In a shaker whose platform rides on three cranks, this part hangs the motor (0.36 kg, 60 mm across, spigot 22 x 2 mm, four M4 threads on a 44 mm circle at 45°) from three 14 mm posts with M4 threads, at 46 mm radius and 30, 150 and 270° from the motor axis. Before the post screws are tightened, the motor must be free to shift 0.2 mm any way, so that its shaft finds the centre that the cranks set; a balance disc 15 mm above then pulls sideways with 49 N, turning at 1,500 rpm. The 1,000 made each year must also carry a cable-tie mount on an M3 screw at (-24, -42) mm, and stay clear of bearing towers 31.2 mm thick at 53 mm radius (90, 210 and 330°) and of a power supply beyond y = -60 mm.

All the holes lie in one plane and the 49 N pull runs almost along it, so a flat 3 mm steel plate will do. It is laser cut without a bend, the M3 hole is tapped, and the plate is zinc plated.

The post holes are 4.5 mm for M4 screws. That leaves 0.25 mm each way, enough for the motor to settle before it is clamped. The motor itself is centred by its spigot in a 22.3 mm hole; the spigot is 2 mm high and stays within the plate's thickness.

The outline is a triangle that runs 8 mm outside each post's centre, so it covers the whole 14 mm post face. On the left a wing fills the triangle out to x = -29 mm to carry the tie mount. Its straight edge passes the nearest tower with 1.3 mm to spare, and still 1 mm when the plate is shifted fully toward it.

CAD program (CadQuery, mm):

```python
"""Motor plate. A triangle over the three posts, with a wing for the tie mount."""

import math
import cadquery as cq

POST_R = 46
POST_D = 14
MOTOR_PCD = 44
SPIGOT_D = 22
MOTOR_PLATE_T = 3
MOTOR_TIE = (-24, -42)
M4_CLEAR = 4.5


def tan(degrees):
    return math.tan(math.radians(degrees))


def polar(radius, degrees):
    return radius * math.cos(math.radians(degrees)), radius * math.sin(math.radians(degrees))


POSTS = [polar(POST_R, angle) for angle in (30, 150, 270)]
MOTOR_SCREWS = [polar(MOTOR_PCD / 2, angle) for angle in range(45, 360, 90)]

r = POST_D / 2 + 1
corner, wing, front = POST_R + 2 * r, MOTOR_TIE[0] - 5, -POST_R - r
outline = [
    polar(corner, 30),
    polar(corner, 150),
    (wing, -corner - wing / tan(30)),
    (wing, front),
    (r * tan(30), front),
]

plate = cq.Workplane("XY").polyline(outline).close().extrude(MOTOR_PLATE_T)
# the three corners around the posts, then the two of the wing
plate = plate.edges("|Z").filter(lambda e: abs(e.Center().x - wing) > 0.01).fillet(r)
plate = plate.edges("|Z").filter(lambda e: abs(e.Center().x - wing) < 0.01).fillet(3)

result = (
    plate.faces(">Z")
    .workplane(origin=(0, 0, 0))
    .pushPoints([MOTOR_TIE])
    .hole(3)
    .pushPoints([(0, 0)])
    .hole(SPIGOT_D + 0.3)
    .pushPoints(POSTS + MOTOR_SCREWS)
    .hole(M4_CLEAR)
)
```
